A plastic cover closes the encoder end of an IP65 motor against a flat, machined metal face. This seal lies between them.

The cover has a rebate, 1.7 mm wide and 1.8 mm high, round its inner room and open toward that room. With the motor's axis as datum, the room's edge runs in one quarter through these corners (x, y, radius, in mm): 37.4, 14.7, R2; 28.3, 14.7, R5.5; 28.3, 24.5, R2; 24.5, 28.3, R2; 14.7, 28.3, R5.5; 14.7, 37.4, R2. The other quarters repeat it every 90°.

- Four M3 screws pull the cover down until its rim meets the metal.
- Inside, a steel shield's ears reach x = ±36 mm.
- The seal is placed by hand and must not tip over.
- Oil mist, water jets, up to about 100 °C.
- 60,000 a year.

The path has tight corners in both directions, where a cord would lift or twist, so the seal is moulded to shape. NBR stands the oil, though 100 °C is near its limit and wants an ageing test.

The bead is 1.5 mm wide and 2.4 mm high with a rounded top. When the rim seats, the rebate presses it to 1.8 mm, a squeeze of 25%. The metal contact sets that squeeze, so the screws can't crush it. The bead has more section than the rebate, and the surplus bulges into the room through the open side.

A bead taller than it is wide would tip. A foot, 0.8 mm high, reaches 0.8 mm inward from the room's edge and keeps it upright. It ends at 36.6 mm, clear of the shield's ears. Bead and foot share one flat underside, which makes a simple parting plane for a compression mould.

The model, in CadQuery:

```python
"""Cover gasket. Drawn free; a foot on the inside keeps the bead upright."""

import math

import cadquery as cq

BEAD_W = 1.5
BEAD_H = 2.4
BEAD_FOOT = 0.8
REBATE_W = 1.7


def turned(corners, *angles):
    """The corners (x, y, radius), turned about the origin by each angle in turn."""
    return [
        (
            x * math.cos(math.radians(a)) - y * math.sin(math.radians(a)),
            x * math.sin(math.radians(a)) + y * math.cos(math.radians(a)),
            radius,
        )
        for a in angles
        for x, y, radius in corners
    ]


def outline(corners):
    """A polygon of corners (x, y, radius)."""
    wire = cq.Wire.makePolygon([cq.Vector(x, y, 0) for x, y, _ in corners], close=True)
    for x, y, radius in corners:
        corner = min(wire.Vertices(), key=lambda v: (v.Center() - cq.Vector(x, y, 0)).Length)
        wire = wire.fillet2D(radius, [corner])
    return wire


def band(room, inner, outer, height):
    """The strip between two offsets of a room's plan, raised to a height."""
    wires = [room.offset2D(outer)[0], room.offset2D(inner)[0]]
    return cq.Workplane("XY").add(wires).toPending().extrude(height)


def bead(room):
    """A gasket's round-topped bead, in the middle of the rebate round a room."""
    return (
        band(room, (REBATE_W - BEAD_W) / 2, (REBATE_W + BEAD_W) / 2, BEAD_H)
        .faces(">Z")
        .edges()
        .fillet(0.6)
    )


ROOM_CORNER = [(37.4, 14.7, 2), (28.3, 14.7, 5.5), (28.3, 24.5, 2), (24.5, 28.3, 2), (14.7, 28.3, 5.5), (14.7, 37.4, 2)]

cover_plan = outline(turned(ROOM_CORNER, 0, 90, 180, 270))

gasket = bead(cover_plan).union(band(cover_plan, -BEAD_FOOT, REBATE_W / 2, BEAD_FOOT))

result = gasket
```
